The thumb's brake in a force-feedback glove sits beside the wrist. Design its body. Datum: the tape's mouth, 3.2 mm under the tape; x rearward, z away from the wrist.

- Tape, 9 mm wide: enters at z = 3.2, turns round an 8 × 10.4 mm roller on a 2 × 20 mm pin at x = 52, z = 7.45, and returns above to a slider 12.8 mm wide, which runs on the cover plate at z = 10.3 and stops against the body at x = 56.2.
- Brake, centred at x = 24.1: pads 38 × 8 mm from z = 2, on a 0.3 mm shim; bladder 43 × 13 mm from z = 5.4, with an ear for its hose, 4.4 mm wide at x = 28.1, out to y = 11.2; cover plate from z = 6.9, with posts 4.4 × 16.6 mm at x = 6, 21, 38.
- Air plug and block: 13.5 × 3.8 × 16.6 mm high, from x = 2.6, centred at y = 12.5, z = 8.6; a flat ribbon of tubes, 9.9 × 0.9 mm, comes in from the front; hoses leave rearward.
- Case tongue: x = 18 to 46, y above 8, face at z = -1; 2.2 mm screws at x = 22 and 32, y = 12.5.
- Lid at z = 15: 1.7 mm screws at x = 12 and 44, y = -8.5 and 8.3.
- Reaction strap from the thumb: 9 × 0.8 mm, glued in under the mouth from z = 0, 8 mm deep.
- Sensor lead: 1.1 mm, enters at y = 8.6, z = 3.5, and leaves with the hoses.
- Ball of the thumb: stay above a line from z = -2.5 at x = -1 to z = -11 at x = 18.
- Wrist: 72 mm across; axis at y = -1.5, from z = -43.4 at x = 0 to z = -36.1 at x = 59.

The tape pulls 33 N. 150 a year.

Brake, roller and air plug drop in from the lid's side, so the body is an open tray, 59 mm long and 27 mm wide. I sinter it in PA12: the underside is hollowed to the wrist's curve and the mouth is flared, which would be costly to mill.

The brake pocket is stepped. Its bottom is 38.6 mm long, so its ends stop the pads when the tape drags them. Above, a ledge carries the bladder's seam. The tape's way is 10.4 mm wide and opens like a bell at both ends, so no edge cuts the weave.

The case's tongue lies in a notch with 0.3 mm at each end. Tongue and notch are both sintered, to about ±0.3 mm each, so with 0.1 mm at each end the tongue could come out 0.4 mm too long. With 0.3 mm its ends may not touch the notch, so the two screws, which have 2 mm of floor under their heads, must take the 33 N alone. It pulls 12.5 mm to their side and they stand 10 mm apart, so each bears up to √(16.5² + 41²) = 44 N, or 44 / (2.2 × 2) = 10 MPa on the floor; sintered PA12 stands about 45.

Hoses and sensor lead run in a passage beside the brake, from y = 10.1 to 14.9. The pin's hole ends at y = 9.5, short of that passage, so the pin can't wander into the hoses.

The model, in build123d:

```python
"""Thumb housing."""

import math
from collections import namedtuple
from itertools import pairwise
from build123d import *

CUFF = Pos(0, -5, 0) * Rot(0, 0, 4)
BACK_HEIGHT = 19
CASE = Pos(0, -1, BACK_HEIGHT)
HOUSING = Pos(-5, -48.5, 1.5) * Rot(0, 0, 11) * Rot(90, 0, 0)
Digit = namedtuple("Digit", "knuckle spread droop roll bones guides bend radius")
FINGER_R = 10.5
THUMB_R = 11.5
DIGITS = {
    "index": Digit((-100, -40.5, 0), 4, 0, 0, (36, 25), (24, 48), 0, FINGER_R),
    "middle": Digit((-98, -17, 0), -7.5, 0, 0, (47, 25), (35, 59), 0, FINGER_R),
    "ring": Digit((-93, 7, 0), -14.5, 0, 7, (41, 25), (29, 53), 0, FINGER_R),
    "little": Digit((-82.4, 30, -0.2), -21, 6, 2, (20, 20), (10, 29), 14, FINGER_R),
    "thumb": Digit((-59, -68.5, 0.5), 79, 20, -38, (28,), (17,), -8, THUMB_R),
}
FINGERS = list(DIGITS)[:4]
GUIDE_GAP = 11
ROLLER_BORE = 2.1
SMALL_PILOT = 1.35
CLOTH_T = 1
WRIST_R = 34
COVER_R = WRIST_R + CLOTH_T
STRAP_T = 0.8
FLOOR = 2
PLAY = 0.2
FIT = 0.6
TENDON_W = 9
TENDON_T = 0.3
PAD, BRAKE_GAP, SHIM_T = (38, 8, 1), 0.3, 0.3  # each brake's shim is picked, from 0 to 0.6, to leave half of the gap on each side of the tendon
SHOE_PLATE = (38.3, 8, 0.8)
BLADDER_L = 43
BLADDER_W = 13
BLADDER_SEAM = 1
FILM_T = 0.2
BLADDER_H = 1.5
SQUEEZE = 0.2
NIPPLE = (4, 9)
EAR_W = 4.4
TAPE_SEAT = PAD[2] + BRAKE_GAP / 2
TENDON_Z = FLOOR + TAPE_SEAT
SHOE_Z = TENDON_Z + TENDON_T + BRAKE_GAP / 2
FILM_Z = SHOE_Z + PAD[2] + SHOE_PLATE[2]
BLADDER_TOP_Z = FILM_Z + FILM_T
BRAKE_TOP = BLADDER_TOP_Z + BLADDER_H - SQUEEZE  # what lies on the bladder clamps its seam on the pocket's ledge
LANE_W = BLADDER_W + 2 * PLAY
THUMB_TRAVEL = 40
THUMB_TAKE_UP = 4
THUMB_NOSE = 1.6
THUMB_ARM, HOOK_BAR = 7.2, (2.4, 0.9)  # the slider's cheeks carry its spring's bar this far ahead, which leaves room to button the tape's end on
HOOK_POST_D = 2
Spring = namedtuple("Spring", "d wire coils tension free fitted z")
THUMB_SPRING = Spring(3.4, 0.2, 34, 0.07, 12.5, 17, 4.8)
PORT = (5, 16.6, 3.8)
PLUG_L = 8.5
PORT_X = -75
PORT_Z = 14
PORT_PITCH = 17
PORTS = dict(zip(FINGERS, ((k - 1.5) * PORT_PITCH for k in range(4))))
HOUSING_L, HOUSING_Y, HOUSING_H, HOUSING_SPLIT, HOUSING_R, HOUSING_END = 59, (-10.5, 16.5), 19, 15, 5, 2.4
HOUSING_ROOM, PASSAGE, THUMB_LEAD, THUMB_PORT_Z, STRAP_SLOT = 15.5, (10.1, 14.9), (8.6, 3.5), 8.6, 8
PASSAGE_Y = sum(PASSAGE) / 2
THUMB_PORT_X = HOUSING_END + PLAY + PLUG_L
THUMB_BRAKE_X = HOUSING_END + PLAY + BLADDER_L / 2
TURN_D, TURN_X = 8, 52
TURN_Z = TENDON_Z + TENDON_T + TURN_D / 2
UPPER_FLOOR = TURN_Z + TURN_D / 2 - TAPE_SEAT
THUMB_ANCHOR_X = HOUSING_END + 1.8
THUMB_SLIDER_X = THUMB_ANCHOR_X + THUMB_SPRING.fitted - THUMB_SPRING.wire - HOOK_POST_D - THUMB_ARM
THUMB_LANE_X, THUMB_STOP_X = (THUMB_SLIDER_X + nose + THUMB_TRAVEL - THUMB_TAKE_UP for nose in (THUMB_NOSE, THUMB_ARM + HOOK_BAR[0] / 2))
PLATE_POSTS, PLATE_POST = (6, 21, 38), (4.4, 16.6)
LID_SCREWS = tuple((x, y) for x in (12, 44) for y in (-8.5, 8.3))
LUG, LUG_SCREWS, LUG_SEAT, LUG_SCREW = ((18, 46), 8, -1), ((22, PASSAGE_Y), (32, PASSAGE_Y)), 1, (2.2, 6.5)  # lug: x, lower edge, face
LEAD_D = 1.1
ADD = Mode.ADD
CUT = Mode.SUBTRACT


def spot(frame, *xyz):
    return (frame * Pos(*xyz)).position


def port_frame(name):
    """In the middle of the face where a ribbon's plug meets its port block; the plug lies toward -x."""
    if name == "thumb":
        return HOUSING * Pos(THUMB_PORT_X, PASSAGE_Y, THUMB_PORT_Z) * Rot(-90, 0, 0)
    return CASE * Pos(PORT_X, PORTS[name], PORT_Z)


def block(xs, ys, zs, mode=ADD, at=Pos()):
    """A box between the given faces; a single number is a width about the middle."""
    (x0, x1), (y0, y1), (z0, z1) = (sorted(v) if isinstance(v, tuple) else (-v / 2, v / 2) for v in (xs, ys, zs))
    with Locations(at * Pos(x0, y0, z0)):
        Box(x1 - x0, y1 - y0, z1 - z0, align=Align.MIN, mode=mode)


def posts(places, d, z0, z1, mode=ADD, at=Pos()):
    """Round posts, or holes, along z."""
    with Locations(*[at * Pos(x, y, (z0 + z1) / 2) for x, y in places]):
        Cylinder(d / 2, abs(z1 - z0), mode=mode)


def rounded(points, radius, less=0):
    """A polygon with rounded corners, or the outline so far inside it."""
    if sum(a[0] * b[1] - a[1] * b[0] for a, b in pairwise((*points, points[0]))) < 0:
        points = points[::-1]
    if not radius:
        return Face(Wire.make_polygon(points))
    arcs = [corner_arc(*corner, radius, less) for corner in corners((points[-1], *points, points[0]), radius)]
    return Face(Wire([edge for arc, after in pairwise((*arcs, arcs[0])) for edge in (arc, Edge.make_line(arc @ 1, after @ 0))]))


def prism(face, plane, start, end, mode=ADD):
    """Extrudes a flat outline, laid on the plane, between two distances from it."""
    return extrude(plane.offset(start) * face, end - start, dir=plane.z_dir, mode=mode)


def corners(path, radius):
    """Each rounded corner of a path: its centre, its heading before it, and its turn (to the left, in radians)."""
    found = []
    for a, b, c in zip(path, path[1:], path[2:]):
        before, after = math.atan2(b[1] - a[1], b[0] - a[0]), math.atan2(c[1] - b[1], c[0] - b[0])
        turn = math.remainder(after - before, math.tau)
        centre = Vector(b) + Vector(-radius * abs(math.tan(turn / 2)), math.copysign(radius, turn)).rotate(Axis.Z, math.degrees(before))
        found.append((centre, before, turn))
    return found


def left(heading):
    return Vector(-math.sin(heading), math.cos(heading))


def corner_arc(centre, heading, turn, radius, depth=0):
    return Edge.make_three_point_arc(*(centre + left(heading + turn * part) * (depth - math.copysign(radius, turn)) for part in (0, 0.5, 1)))


def brake_pocket(at, top):
    """Its ends hold pad and shoe against the tendon's pull, its sills carry the tendon clear of the rubber, and its ledge carries the bladder's seam."""
    way_w, mouth = TENDON_W + 1.4, BLADDER_L / 2 + 3
    block(PAD[0] + FIT, way_w, (FLOOR - SHIM_T, top), CUT, at)
    block(BLADDER_L - 2 * BLADDER_SEAM, BLADDER_W - 2 * BLADDER_SEAM, (FILM_Z - BRAKE_GAP, top), CUT, at)
    block(BLADDER_L + 2 * PLAY, LANE_W, (FILM_Z, top), CUT, at)
    block(EAR_W + FIT, (0, NIPPLE[1] + (EAR_W + FIT) / 2), (FILM_Z, top), CUT, at * Pos(NIPPLE[0], 0, 0))
    slot = lambda x, flare: Wire.make_polygon([spot(at, x, side * (way_w / 2 + flare), z) for side, z in (
        (-1, TENDON_Z - flare / 2), (1, TENDON_Z - flare / 2), (1, SHOE_Z + PLAY + flare), (-1, SHOE_Z + PLAY + flare))])
    bell = ((mouth, 1.5), (mouth - 1, 0.6), (mouth - 2, 0.15), (mouth - 3, 0))
    add(Solid.make_loft([*(slot(-x, flare) for x, flare in bell), *(slot(x, flare) for x, flare in bell[::-1])], ruled=True), mode=CUT)


def housing_body():
    with BuildPart() as body:
        block((0, HOUSING_L), HOUSING_Y, (-14, HOUSING_H))
        fillet(body.edges().filter_by(Axis.Z), HOUSING_R)
        fillet(body.edges().group_by(Axis.Z)[-1], 3.5)
        block((THUMB_PORT_X + PORT[0], HOUSING_L - HOUSING_END), PASSAGE, (FLOOR, HOUSING_ROOM), CUT)
        port = HOUSING.inverse() * port_frame("thumb")
        block((-PLUG_L - PLAY, PORT[0] + 1.4 + PLAY), PORT[1] + 2 * PLAY, PORT[2] + 2 * PLAY, CUT, port)  # the lid shuts plug and port block in
        block((-THUMB_PORT_X - 1, 0), 2 * (HOUSING_SPLIT - THUMB_PORT_Z), 2.4, CUT, port)
        block((HOUSING_L - 5, HOUSING_L), PASSAGE, (FLOOR + 1, HOUSING_SPLIT), CUT)
    return body.part


with BuildPart() as part:
    add(housing_body())
    split(bisect_by=Plane.XY.offset(HOUSING_SPLIT), keep=Keep.BOTTOM)
    posts([(0, 0)], 2 * (COVER_R + CLOTH_T), -30, 90, CUT, HOUSING.inverse() * CUFF * Plane.YZ.location)
    prism(rounded(((-1, -2.5), (18, -11), (18, -20), (-1, -20)), 0), Plane.XZ, -20, 20, CUT)
    block((-1, STRAP_SLOT), TENDON_W + 1, (-PLAY, STRAP_T), CUT)
    block((LUG[0][0] - FIT / 2, LUG[0][1] + FIT / 2), (LUG[1] - PLAY, BACK_HEIGHT), (-20, LUG[2]), CUT)  # tongue and notch are both sintered
    posts(LUG_SCREWS, LUG_SCREW[0] + PLAY, LUG[2], FLOOR, CUT)
    posts(LUG_SCREWS, 4.6, LUG_SEAT, FLOOR, CUT)
    brake_pocket(Pos(THUMB_BRAKE_X, 0, 0), HOUSING_SPLIT)
    block((HOUSING_END, THUMB_LANE_X), LANE_W, (BRAKE_TOP, HOUSING_SPLIT), CUT)
    block((HOUSING_END, THUMB_STOP_X), LANE_W, (UPPER_FLOOR - FIT / 2, HOUSING_SPLIT), CUT)
    for x in PLATE_POSTS:
        block(PLATE_POST[0] + FIT, PLATE_POST[1] + FIT, (BRAKE_TOP, HOUSING_SPLIT), CUT, Pos(x, 0, 0))
    block((TURN_X - 5, TURN_X + 5), GUIDE_GAP, (TENDON_Z - 0.4, HOUSING_SPLIT), CUT)
    posts([(TURN_X, TURN_Z)], ROLLER_BORE, HOUSING_Y[0] + 1, -HOUSING_Y[0], CUT, Plane.XZ.location)
    posts([THUMB_LEAD], LEAD_D + PLAY, -1, 5, CUT, Plane.YZ.location)
    block((4.5, 25), (THUMB_LEAD[0] - 0.8, PASSAGE_Y), (FLOOR, THUMB_LEAD[1] + 1), CUT)
    posts(LID_SCREWS, SMALL_PILOT, HOUSING_SPLIT - 5, HOUSING_SPLIT, CUT)

result = part.part
```
